The upper body of a robot cook is bolted down through the cabinet's lid. This part spans the cabinet under the lid and takes two of the four bolts; we need 400 a year.

It runs between two side rails of 30 x 30 x 3 mm angle, root radius 5 mm. Each has its level leg at the top, pointing inward, and its upright leg outside. The inner faces of the upright legs are 482.8 mm apart. The lid is 1 mm sheet lying flat on the rails, so your top face must be level with theirs.

The bolts are M10, 160 mm either side of mid-span, with flange nuts 22 mm across put on from below. When someone leans on the robot, one bolt can bring 800 N down. The cabinet is wiped wet, and it is welded before it is coated.

Level with the rails means the bearer can't simply lie on them. I use the same kind of stock, 30 x 30 x 3 mm angle in S235, sawn to 482.8 mm and coped at both ends.

The level leg is cut back 27 mm, so it meets the toe of the rail's level leg. The upright leg runs on beneath and is welded to the rail's upright leg. A second cope, 5 mm long and 8 mm deep, clears the root radius.

With 800 N on one bolt the moment there is 54 N m. The section less its 11 mm hole has about 630 mm³, which gives 86 MPa. At the cope the upright leg alone sees about 50 MPa.

The bolt holes sit 19 mm from the outer face. That just leaves the 22 mm nut flat on the leg, between the bearer's own root radius and its toe.

The model, in CadQuery:

```python
"""Bearer, drawn upside down: z = 0 is its top face, under the lid, and z points down into the cabinet. Coped at both ends: the flat leg meets the toe of the side rail, and the upright leg runs on under it to be welded to its web."""

import cadquery as cq

SIDES = (-1, 1)
CLEAR = {3: 3.4, 4: 4.5, 5: 5.5, 6: 6.6, 8: 9, 10: 11}  # ISO 273 clearance holes
CAB_W = 500
CORNER_X = CAB_W / 2 - 4
CORNER_T = 1
PANEL_T = 0.6
ANGLE_W, ANGLE_T, ANGLE_ROOT = 30, 3, 5  # EN 10056; what lies in an angle keeps clear of its root radius
FRAME_X = CORNER_X - CORNER_T - PANEL_T
BEARER_HOLE_IN = 19
BEARER_COPES = [(ANGLE_W - ANGLE_T, ANGLE_T), (ANGLE_ROOT, ANGLE_T + ANGLE_ROOT)]  # length and depth: round the side rail's leg, and its root radius
BOLT_X = 160


def angle_bar(length):  # its root radius is left out
    """Angle steel along x, with its corner on the axis."""
    return (
        cq.Workplane("YZ")
        .polyline([(0, 0), (ANGLE_W, 0), (ANGLE_W, ANGLE_T), (ANGLE_T, ANGLE_T), (ANGLE_T, ANGLE_W), (0, ANGLE_W)])
        .close()
        .extrude(length / 2, both=True)
    )


half = FRAME_X - ANGLE_T
bearer = angle_bar(2 * half)
for length, depth in BEARER_COPES:
    bearer = bearer.cut(
        cq.Workplane("XY")
        .pushPoints([(s * (half - length / 2), 0) for s in SIDES])
        .box(length, ANGLE_W, depth, centered=(True, False, False))
    )
bearer = bearer.cut(
    cq.Workplane("XY")
    .pushPoints([(s * BOLT_X, BEARER_HOLE_IN) for s in SIDES])
    .circle(CLEAR[10] / 2)
    .extrude(ANGLE_T)
)

result = bearer
```
